- Closes the lower side of a warehouse robot beside its drive wheel, and holds the lower edge of the plastic cover. It must come off for a wheel change.
- Datum: floor level at the middle of the robot's side; x runs along the side, y outward from the robot's centre plane.
- Fixed end skirts finish at x = ±258.75.
- The turning wheel and its screws reach y = 348. The cover's inner face is at y = 357 at the height of its screws, and leans in by 1.5° toward the top. Its hem is 82 above the floor.
- Two M5 screws come through the cover at x = ±147, 90 high. Nobody can reach behind to hold a nut.
- Two feet, 24 long and 6 thick, join the inner face at x = ±230. They stand on the chassis, 33 above the floor.
- The robot crosses 5 mm floor steps; keep at least 20 mm of ground clearance.
- Dry indoor use; 600 a year.

The skirt must fill a flat opening between wheel and cover, so a plain rectangle is enough. I laser-cut it from 3 mm S235, which takes a weld to the feet and needs no tool.

It is 516 mm long, which leaves 0.75 mm at each end skirt. With its outer face at y = 356.5 it lies 0.5 mm inside the cover at the screws and 0.3 mm at the upper edge, where the cover leans in. Its inner face clears the wheel's screws by 5.5 mm.

The lower edge is 25 mm above the floor. The upper edge is at 98 mm, so the cover's hem overlaps it by 16 mm.

The two 6.4 mm holes at x = ±147 take self-clinching M5 nuts. These stay in the sheet, so the cover screws go in from outside with one hand. Coating follows once the feet are on.

The part in CadQuery (millimetres):

```python
"""Side skirt. It unscrews for a wheel change.

Drawn flat: x runs along the robot's side, y is the height above the floor, and z runs inward from the outer face at z = 0.
"""

import cadquery as cq

side_half = 258
shell_screw_x = 147
shell_screw_z = 90
ground_clearance = 25
skirt_t = 3
skirt_top = 98
CLINCH = {4: (5.4, 7.9, 2), 5: (6.4, 8.7, 2)}  # self-clinching nuts: hole, body and height
SIDES = (-1, 1)  # left, right

side_skirt_holes = [(s * shell_screw_x, shell_screw_z) for s in SIDES]

skirt = (
    cq.Workplane("XY")
    .moveTo(-side_half, ground_clearance)
    .rect(2 * side_half, skirt_top - ground_clearance, centered=False)
    .pushPoints(side_skirt_holes)
    .circle(CLINCH[5][0] / 2)
    .extrude(skirt_t)
)

result = skirt
```
